A chiller's evaporator is fed from below through a capillary much thinner than the evaporator's own tube. One fitting has to close the difference.

- Evaporator tube: stainless steel, upright, open at the bottom, 9.5 mm outside and 7.5 mm bore.
- Capillary: copper, 2 mm outside, rising on the same axis. Its end must stand 10 mm above the tube's lower end, inside it.
- The fitting must find its own depth in the tube, as it is joined from underneath.
- Refrigerant R404A at up to 16 bar, down to -40 °C, with no leak.
- We build 2,500 chillers a year, with one fitting in each.

The fitting is a stepped plug with a hole through it, turned from C360 brass, which cuts freely and can be silver brazed to both copper and stainless steel.

The upper part is 7.4 mm in diameter and 8 mm long. In the 7.5 mm bore that leaves 0.05 mm all round for the filler, and a 0.5 mm chamfer helps it in. Below it a 10 mm head, 6 mm high, is wider than the 9.5 mm tube, so its shoulder stops against the tube's end and sets the depth.

The 2.1 mm hole gives the capillary the same 0.05 mm gap over 14 mm. It goes right through, so the capillary can stand 2 mm above the plug, away from the filler.

Pressure pushes the plug out with 1.6 MPa x 44 mm² = 71 N. Spread over about 170 mm² of brazed wall, that is 0.4 MPa.

The part in build123d (millimetres):

```python
"""Reducer."""

from build123d import *

CAPILLARY_TUBE = (2, 0.6, 16)
SOCKET = 8
REDUCER = (10, 6)
REDUCER_SPIGOT = 7.4
CUT = Mode.SUBTRACT
CENTRE = [(0, 0)]


def rods(plane, d, spots, length, taper=0, mode=Mode.ADD):
    with BuildSketch(plane) as sketch, Locations(*spots):
        Circle(d / 2)
    extrude(sketch.sketch, length, taper=taper, mode=mode)


def holes(plane, d, spots, reach=2):
    rods(plane.offset(-reach), d, spots, 2 * reach, mode=CUT)


def turned(outline, mode=Mode.ADD):
    """A solid about z from (diameter, z) corners."""
    with BuildSketch(Plane.XZ) as sketch:
        Polygon((0, outline[0][1]), *[(d / 2, z) for d, z in outline], (0, outline[-1][1]), align=None)
    revolve(sketch.sketch, Axis.Z, mode=mode)


REDUCER_OUTLINE = [(REDUCER_SPIGOT - 1, SOCKET), (REDUCER_SPIGOT, SOCKET - 0.5), (REDUCER_SPIGOT, 0), (REDUCER[0], 0), (REDUCER[0], -REDUCER[1])]

with BuildPart() as part:
    turned(REDUCER_OUTLINE)
    holes(Plane.XY, CAPILLARY_TUBE[0] + 0.1, CENTRE, SOCKET)

result = part.part
```
